Part: one of the two lugs that join a rear suspension arm to its wheel carrier. Four per vehicle, 48 a year.

The datum is the axis of the arm's outer tube, 25 mm in diameter. The joint's M10 bolt runs parallel to it, 59.2 mm away. The two lugs stand 41 mm apart, inner face to inner face, with the carrier between them. The tube is straight for 29.5 mm on either side of the middle between the lugs; beyond that it bends.

Cornering pulls or pushes the pair with 2.7 kN in line with the arm. Hard braking adds 1.4 kN along the bolt. Expect mud, stones and a great many load cycles.

Pull along the arm is easy: half of 2.7 kN over the metal beside the bolt hole is about 9 MPa. Braking matters more, because it bends the lug sideways.

The lever from tube to bolt is 46.7 mm, so 1.4 kN makes 65 N m. In S235 plate 8 mm thick and 35 mm wide at the tube, that is 173 MPa even if one lug took it all, against 235. At 5 mm it would be over 440. The straight part of the tube leaves room for 9 mm, so 8 mm just clears the bends.

Load cycles wear on the weld at the root. With a sound fillet on both faces, such a joint bears a swing of about 71 MPa two million times. By the cube rule it bears 173 MPa about 140 000 times: that many hard stops on one lug alone. Shared by two, the swing is 87 MPa and the weld lasts about a million. The pull along the arm swings it by less than 20 MPa, too little to count.

The lug is laser-cut flat. Its root has a 25 mm round notch that seats on the tube and leaves a long curved edge for the weld. It tapers from 37 mm to 26 mm, where the load is lower, and ends 14 mm beyond the bolt with 12 mm corner radii. The bolt hole is 10.3 mm.

The part in CadQuery (millimetres):

```python
"""Upper arm ear."""

import math
import cadquery as cq

AXLE_Z = 315  # the wheel axle's height above the ground
CARRIER_X = 465
PIVOT_X = 142
UPPER_Z = 320
PIVOT_HALF = 100
OUTER_RISE = 95
EAR_T = 8
UPPER_ARM_D = 25
UPPER_BOW = [(PIVOT_X, -PIVOT_HALF, UPPER_Z), (345, -PIVOT_HALF, UPPER_Z), (410, -64, 388), (410, 64, 388), (345, PIVOT_HALF, UPPER_Z), (PIVOT_X, PIVOT_HALF, UPPER_Z)]

path = UPPER_BOW
rise = OUTER_RISE
diameter = UPPER_ARM_D

x, _, z = path[len(path) // 2]
reach, root = math.hypot(CARRIER_X - x, AXLE_Z + rise - z), diameter / 2 + 6

result = (
    cq.Workplane("XY")
    .polyline([(2, -root), (reach + 14, -13), (reach + 14, 13), (2, root)])
    .close()
    .extrude(EAR_T)
    .edges("|Z")
    .edges(">X")
    .fillet(12)
    .faces(">Z")
    .workplane(origin=(0, 0, 0))
    .pushPoints([(0, 0)])
    .hole(diameter)
    .pushPoints([(reach, 0)])
    .hole(10.3)
)
```
